To stop a hitched tool from swaying, a rover has a turnbuckle beside each lower link, and its front end needs a joint that turns both ways. This joint rides on the links' 22 mm cross bar, so that it rises and falls with the link. It shares 90 mm between two ears with its twin. The stern plate lies 40 mm ahead of the bar's axis. The turnbuckle's fork has a 16 mm gap and a 16 mm bolt, which must stand square to the bar, 41 mm behind it. A sideways shove on the tool of 0.5 kN becomes a pull of 2.4 kN here. Eighty a year, exposed to mud.

Two crossed holes in one block give both movements. The block is 44 mm wide, so the pair fills 88 of the 90 mm and can't wander along the bar. Its long 22.4 mm bore also keeps it from tipping under the slanting pull.

Round the bar the body is 35 mm square, which leaves 6.3 mm of wall. Its corners sweep a radius of 25 mm and clear the stern plate. Behind the body, a tongue 15 mm thick enters the fork with 1 mm to spare and carries a 16.3 mm hole, 41 mm from the bar. Beside that hole, (44 - 16.3) x 15 mm of steel sees only 6 MPa.

I saw it from bright S355 flat bar, mill the tongue and bore both holes. That avoids welding a tongue to a sleeve and pulling the bore out of round. Tumbling breaks the edges, and zinc protects the bores, where paint would jam.

The model, in build123d:

```python
"""Swivel. Turns on the link bar, along z; a stabiliser's fork turns on its tongue."""

from build123d import *

HITCH_PIN = 22.4
CLEVIS_PIN = 16
TAB_T = 15
SWIVEL_W = 44
SWIVEL_H = 35
SWIVEL_REACH = 41
MIN = Align.MIN
MID = Align.CENTER
CUT = Mode.SUBTRACT
PIN_PLAY = 0.3
SWIVEL_END = SWIVEL_REACH + 16

with BuildPart() as swivel:
    Box(SWIVEL_H, SWIVEL_H, SWIVEL_W)
    Box(SWIVEL_END, TAB_T, SWIVEL_W, align=(MIN, MID, MID))
    Hole(HITCH_PIN / 2)
    with Locations((SWIVEL_REACH, 0)):
        Cylinder((CLEVIS_PIN + PIN_PLAY) / 2, SWIVEL_H, rotation=(90, 0, 0), mode=CUT)

result = swivel.part
```
